Design the bracket that closes the rear of a servo motor, carries its rear bearing and is the base for its encoder. Stations run rearward from the joint with the frame; angles from x; mm.

- Frame: outline 80 x 80, bore 73 H6. Four M4 tie screws at x ±35, y ±20, heads at station 9. A 2 mm pin at x -13, y 36.6.
- Bearing 17 x 40 x 12 from -2 to 10. It must slide under a 70 N wave washer (39.6 outside, 1.9 high when working) yet not creep round. Radial load 222 N. The shaft behind it is 12 across.
- Encoder carrier at 14.5: bore 20.1, three M3 screws reaching 5.5 deep on radius 25.5 at 0, 130 and 230°, a peg 2.94 wide and 2.5 long on radius 27 at 280°.
- Cover: outline 82.4 x 81.2, gasket at 9, M3 screws at x ±19.2, y ±35 with their tips at station 4, centring ribs on 70.3 diameter.
- About 100 °C. 20,000 a year.

Pockets, bosses and a lip in one piece call for a die casting, in A380, with 0.5 mm of stock on the turned faces. The spigot is 72.94 mm, a sliding fit in the frame.

The bearing bore is 40 H6 so that the ring can float. A groove 42.5 across and 2 wide takes an O-ring of 1.5 cord, squeezed 17%, which stops the ring from creeping. The washer's seat is at 11.9, which leaves it 1.9 mm. The shaft's hole is 12.5, 0.25 clear all round.

Behind the lip a round platform, 70 in diameter, rises to 14.5 and centres the cover. A 20 mm collar on it, 1.5 high, centres the encoder carrier. Pockets from the front leave a 3 mm web under the platform; spokes 6.4 wide stay where the carrier's screws and peg go in. The M3 holes for the cover run through, with cored reliefs beyond the screws' tips, which shortens the tapping.

The part in FreeCAD (millimetres):

```python
"""Rear bracket.

It is drawn with z = 0 at the joint with the frame and z to the rear.
Names that end in _Z are measured from the motor's mounting face, 102 further forward; rear() converts them.
"""

import math
import FreeCAD as App
import Part
from FreeCAD import Vector

FLANGE = 80
REAR_Z = 102
LIP_Z = 108
GASKET_Z = 111
BODY_SECTION = (40, 25, 27.6, 40, 38.8, 22, 30)
COVER_SECTION = (41.2, 25.8, 28.6, 40.6, 39.9, 22.4, 30.6)
FLANK_Y, CHANNEL_R, EDGE_R = 20, 4.5, 1
COVER_SCREW_AT = (19.2, 35)
DRAFT = 1
CORE_DRAFT = 3
STOCK = 0.5
CAST_FILLET = 0.8
CORE_SEAT = 73
SPIGOT_H = 2.5
SPIGOT_PLAY = 0.06
SPIGOT_BORE = 68
TIE_AT = (35, 20)
TIE_HOLE = 4.6
CLOCK_AT = (-13, 36.6)
CLOCK_PIN = (2, 8)
CLOCK_GLUE = 0.02
TIP_CORE_DEPTH = 3
REAR_BEARING, REAR_BEARING_Z, REAR_BOSS_D = (17, 40, 12), 100, 47  # 6203
WEB, RIB, SPOKE, POCKET_R = 3, 2.4, 6.4, 1.8
PLATFORM_D, PLATFORM_Z, COLLAR_D, COLLAR_H, REAR_HOLE, SPOKE_Z = 70, 116.5, 20, 1.5, 12.5, 104
O_RING_GROOVE = (42.5, 2)
WAVE_WASHER = (39.6, 33.2, 0.5, 1.9)  # outside, inside, sheet, working height; free 3.55 high
LEAD_IN = 0.5
POST_R, POST_ANGLES, POST_TAP = 25.5, (0, 130, 230), 6.5  # uneven, so that it fits one way only
CARRIER_PEG_R = 27
CARRIER_PEG_ANGLE = 280
CARRIER_PEG_HOLE = (3, 3.5)


def lean(depth, angle=DRAFT):
    return depth * math.tan(math.radians(angle))


def polar(radius, angle):
    return radius * math.cos(math.radians(angle)), radius * math.sin(math.radians(angle))


def corners(x, y):
    return [(x, y), (-x, y), (-x, -y), (x, -y)]


def half_section(points):
    """A closed outline of (radius, z) points, to revolve."""
    outline = [Vector(r, 0, z) for r, z in points]
    return Part.Face(Part.makePolygon(outline + outline[:1]))


def turned(section):
    """A half section revolved about the z axis."""
    return section.revolve(Vector(0, 0, 0), Vector(0, 0, 1), 360)


def arch(x, y, top):
    """The height of the centre and the radius of an arch from (-x, y) over (0, top) to (x, y)."""
    radius = (x ** 2 + (top - y) ** 2) / (2 * (top - y))
    return top - radius, radius


def rounding(foot, way, over, r):
    """The arc between a flank and an arch, as its end on the flank, middle and end on the arch.

    r is positive in a hollow corner and negative on an outer one.
    """
    height, radius = over
    peak = Vector(0, height, 0)
    base = foot + Vector(way.y, -way.x, 0) * r
    p = base - peak
    along = -p.dot(way) + math.sqrt(p.dot(way) ** 2 - p.dot(p) + (radius + r) ** 2)
    centre = base + way * along
    on_flank = foot + way * along
    on_arch = peak + (centre - peak) * (radius / (radius + r))
    middle = (on_flank + on_arch) * 0.5 - centre
    return [on_flank, centre + middle * (abs(r) / middle.Length), on_arch]


def cross(section, z=0, inset=0, edge=EDGE_R):
    """The housing's outline at z: a wide barrel and two lobes, with a channel in each corner."""
    side, ledge, hump, crown, brow, half, foot = section
    slope = (foot - half) / (brow - FLANK_Y)
    shift = inset * math.hypot(1, slope)
    side, ledge, hump, crown, brow = (v - inset for v in (side, ledge, hump, crown, brow))
    half, foot = half - shift + slope * inset, foot - shift

    barrel, lobe = arch(side, ledge, hump), arch(half, brow, crown)
    toe = Vector(foot, FLANK_Y, 0)
    way = (Vector(half, brow, 0) - toe).normalize()
    shoulder = rounding(Vector(side, 0, 0), Vector(0, 1, 0), barrel, -edge)
    channel = rounding(toe, way, barrel, CHANNEL_R + inset)
    tip = rounding(toe, way, lobe, -edge)
    x = (shoulder[2].x + channel[2].x) / 2
    on_barrel = Vector(x, barrel[0] + math.sqrt(barrel[1] ** 2 - x ** 2), 0)

    # Every second point is the middle of an arc, or None for a straight line
    quarter = [*shoulder, on_barrel, *reversed(channel), None, *tip]
    outline = []
    for sx, sy in corners(1, 1):
        points = [None if p is None else Vector(sx * p.x, sy * p.y, z) for p in quarter]
        if sx == sy:
            outline += points + [Vector(0, sy * crown, z)]
        else:
            outline += points[::-1] + [None]
    edges = []
    for i in range(0, len(outline), 2):
        start, middle, end = outline[i], outline[i + 1], outline[(i + 2) % len(outline)]
        curve = Part.LineSegment(start, end) if middle is None else Part.Arc(start, middle, end)
        edges.append(curve.toShape())
    return Part.Wire(edges)


def pocket(mouth, floor, inner, outer, first, second):
    """The core between two spokes, each (angle, width)."""
    (a, a_width), (b, b_width) = first, second
    draft = lean(floor - mouth, CORE_DRAFT)
    near, far = inner / 2 + POCKET_R, outer / 2 - POCKET_R

    def beside(reach, width):
        return math.degrees(math.asin((width / 2 + POCKET_R) / reach))

    a_near, a_far = a + beside(near, a_width), a + beside(far, a_width)
    b_near, b_far = b - beside(near, b_width), b - beside(far, b_width)
    tip = POCKET_R - draft
    arcs = [  # centre, radius at the mouth and at the floor, start and end angle
        (polar(far, a_far), POCKET_R, tip, a - 90, a_far),
        ((0, 0), outer / 2, outer / 2 - draft, a_far, b_far),
        (polar(far, b_far), POCKET_R, tip, b_far, b + 90),
        (polar(near, b_near), POCKET_R, tip, b + 90, b_near + 180),
        ((0, 0), inner / 2, inner / 2 + draft, a_near, b_near),
        (polar(near, a_near), POCKET_R, tip, a_near + 180, a + 270),
    ]

    def point(arc, at_floor, angle):
        x, y = polar(arc[2] if at_floor else arc[1], angle)
        return Vector(arc[0][0] + x, arc[0][1] + y, floor if at_floor else mouth)

    faces = []
    for arc in arcs:
        (x, y), start, end = arc[0], arc[3], arc[4]
        line = Part.makeLine(point(arc, False, start), point(arc, True, start))
        faces.append(line.revolve(Vector(x, y, 0), Vector(0, 0, 1), end - start))
    for one, other in ((arcs[2], arcs[3]), (arcs[5], arcs[0])):
        p = [point(one, False, one[4]), point(other, False, other[3]),
             point(other, True, other[3]), point(one, True, one[4])]
        faces.append(Part.Face(Part.makePolygon(p + p[:1])))
    for at_floor in (False, True):
        edges = []
        for i, arc in enumerate(arcs):
            start, end = arc[3], arc[4]
            edges.append(Part.Arc(*[point(arc, at_floor, v) for v in (start, (start + end) / 2, end)]).toShape())
            if i in (2, 5):
                after = arcs[(i + 1) % 6]
                edges.append(Part.makeLine(point(arc, at_floor, end), point(after, at_floor, after[3])))
        faces.append(Part.Face(Part.Wire(edges)))
    core = Part.Solid(Part.Shell(faces))
    return core.makeFillet(CAST_FILLET, [e for e in core.Edges if e.CenterOfMass.z > floor - 0.01])


def pockets(mouth, floor, inner, outer, spokes):
    """The cored pockets of a ring between its spokes, each (angle, width)."""
    spokes = sorted(spokes)
    following = spokes[1:] + [(spokes[0][0] + 360, spokes[0][1])]
    return [pocket(mouth, floor, inner, outer, a, b) for a, b in zip(spokes, following)]


def blind_hole(at, z, way, d, depth, drill, deep):
    """From z, up (1) or down (-1): d wide to depth, then as drilled to deep, and the drill's point."""
    steps = [(0, 0), (d / 2, 0), (d / 2, depth), (drill / 2, depth), (drill / 2, deep), (0, deep + lean(drill / 2, 31))]
    hole = turned(half_section([(r, z + way * s) for r, s in dict.fromkeys(steps)]))
    return hole.translated(Vector(*at, 0))


def drilled(at, z, way, d, depth):
    return blind_hole(at, z, way, d, depth, d, depth)


def tapped(at, z, way, d, pitch, depth):
    return blind_hole(at, z, way, d, depth, d - pitch, depth + 3 * pitch)


CLOCK_SEAT = (CLOCK_PIN[0] + CLOCK_GLUE, CLOCK_PIN[1] / 2 + 0.3, CLOCK_PIN[0] - 0.2, CLOCK_PIN[1] / 2 + 1.2)  # reamed, then as drilled
WASHER_SEAT_Z = REAR_BEARING_Z + REAR_BEARING[2] + WAVE_WASHER[3]
O_RING_Z = REAR_BEARING_Z + REAR_BEARING[2] / 2


def cleared(line, z):
    """The outline between a turned line and the plane at z."""
    return half_section([*line, (line[-1][0], z), (line[0][0], z)])


def bored(line):
    """The outline between a bored line and the axis."""
    return half_section([*line, (0, line[-1][1]), (0, line[0][1])])


def rear(z):
    """A station in the rear bracket's coordinates."""
    return z - REAR_Z


def rear_casting():
    """The rear bracket as it leaves the die, which parts at the front of the lip."""
    face, nose, lip, back, top = -STOCK, -SPIGOT_H - STOCK, rear(LIP_Z), rear(GASKET_Z) + STOCK, rear(PLATFORM_Z) + STOCK
    boss, seat, floor, hole = rear(REAR_BEARING_Z) - STOCK, REAR_BEARING[1] / 2 - STOCK, rear(WASHER_SEAT_Z) - STOCK, REAR_HOLE / 2 - STOCK
    body = Part.makeLoft([cross(BODY_SECTION, face, lean(lip - face, 2)), cross(BODY_SECTION, lip)], True, True)
    cover = Part.makeLoft([cross(COVER_SECTION, lip), cross(COVER_SECTION, back, lean(back - lip, 2.8))], True, True)
    spigot = turned(half_section([(0, nose), (CORE_SEAT / 2 + 0.4, nose), (CORE_SEAT / 2 + 0.6, face), (0, face)]))
    platform = turned(half_section([(0, back), (PLATFORM_D / 2 + 0.6, back), (PLATFORM_D / 2 + 0.35, top), (COLLAR_D / 2 + 0.6, top),
                                    (COLLAR_D / 2 + 0.4, top + COLLAR_H), (0, top + COLLAR_H)]))
    casting = body.fuse(cover).fuse(spigot).fuse(platform).removeSplitter()
    # Room behind the winding, bearing pocket and the shaft's hole
    cores = [turned(half_section([
        (0, nose), (SPIGOT_BORE / 2 + 0.45, nose), (SPIGOT_BORE / 2, rear(SPOKE_Z)), (REAR_BOSS_D / 2, rear(SPOKE_Z)), (REAR_BOSS_D / 2 - 0.4, boss),
        (seat + 0.25, boss), (seat - 0.35, floor), (hole + 0.1, floor), (hole - 0.3, top + COLLAR_H), (0, top + COLLAR_H)]))]
    spokes = [(a, SPOKE) for a in (*POST_ANGLES, CARRIER_PEG_ANGLE)] + [(65, RIB), (180, RIB)]
    cores += pockets(rear(SPOKE_Z), rear(PLATFORM_Z) - WEB, REAR_BOSS_D + 0.4, SPIGOT_BORE - 0.4, spokes)
    for x, y in corners(*TIE_AT):
        cores.append(Part.makeCone(TIE_HOLE / 2 - 0.35, TIE_HOLE / 2 - 0.9, back - face, Vector(x, y, face)))
    for x, y in corners(*COVER_SCREW_AT):  # core-outs beyond the cover screws' tips
        cores.append(Part.makeCone(2, 1.75, TIP_CORE_DEPTH - face, Vector(x, y, face)))
    for core in cores:
        casting = casting.cut(core)
    return casting


def rear_cuts():
    """What the lathe leaves of the rear bracket, as (radius, z) from outside in."""
    c, far, spigot, seat = LEAD_IN, FLANGE * 0.65, (CORE_SEAT - SPIGOT_PLAY) / 2, REAR_BEARING[1] / 2
    boss, floor, top = rear(REAR_BEARING_Z), rear(WASHER_SEAT_Z), rear(PLATFORM_Z)
    return {
        "spigot": [(far, 0), (spigot, 0), (spigot, c - SPIGOT_H), (spigot - c, -SPIGOT_H), (SPIGOT_BORE / 2 - 1, -SPIGOT_H)],
        "bore": [(REAR_BOSS_D / 2 + 1, boss - 2), (REAR_BOSS_D / 2 + 1, boss), (seat + c, boss), (seat, boss + c), (seat, floor),
                 (WAVE_WASHER[1] / 2 - 1, floor), (WAVE_WASHER[1] / 2 - 1, floor + 0.4), (REAR_HOLE / 2, floor + 0.4), (REAR_HOLE / 2, top + COLLAR_H + 1)],
        "platform": [(far, rear(GASKET_Z)), (PLATFORM_D / 2, rear(GASKET_Z)), (PLATFORM_D / 2, top - c), (PLATFORM_D / 2 - c, top), (COLLAR_D / 2, top),
                     (COLLAR_D / 2, top + COLLAR_H - c), (COLLAR_D / 2 - c, top + COLLAR_H), (REAR_HOLE / 2 - 1, top + COLLAR_H)],
    }


cuts = rear_cuts()
bracket = rear_casting()
tools = [
    turned(cleared(cuts["spigot"], -2 * SPIGOT_H)),
    turned(bored(cuts["bore"])),
    turned(cleared(cuts["platform"], rear(PLATFORM_Z) + 3 * COLLAR_H)),
]
for x, y in corners(*TIE_AT):
    tools.append(Part.makeCylinder(TIE_HOLE / 2, rear(GASKET_Z), Vector(x, y, 0)))
for x, y in corners(*COVER_SCREW_AT):  # M3, through
    tools.append(Part.makeCylinder(1.5, rear(GASKET_Z), Vector(x, y, 0)))
tools += [tapped(polar(POST_R, a), rear(PLATFORM_Z), -1, 3, 0.5, POST_TAP) for a in POST_ANGLES]
tools.append(drilled(polar(CARRIER_PEG_R, CARRIER_PEG_ANGLE), rear(PLATFORM_Z), -1, *CARRIER_PEG_HOLE))
tools.append(blind_hole(CLOCK_AT, 0, 1, *CLOCK_SEAT))
tools.append(Part.makeCylinder(O_RING_GROOVE[0] / 2, O_RING_GROOVE[1], Vector(0, 0, rear(O_RING_Z) - O_RING_GROOVE[1] / 2)))
for tool in tools:
    bracket = bracket.cut(tool)

result = bracket.removeSplitter()
Part.show(result)
```
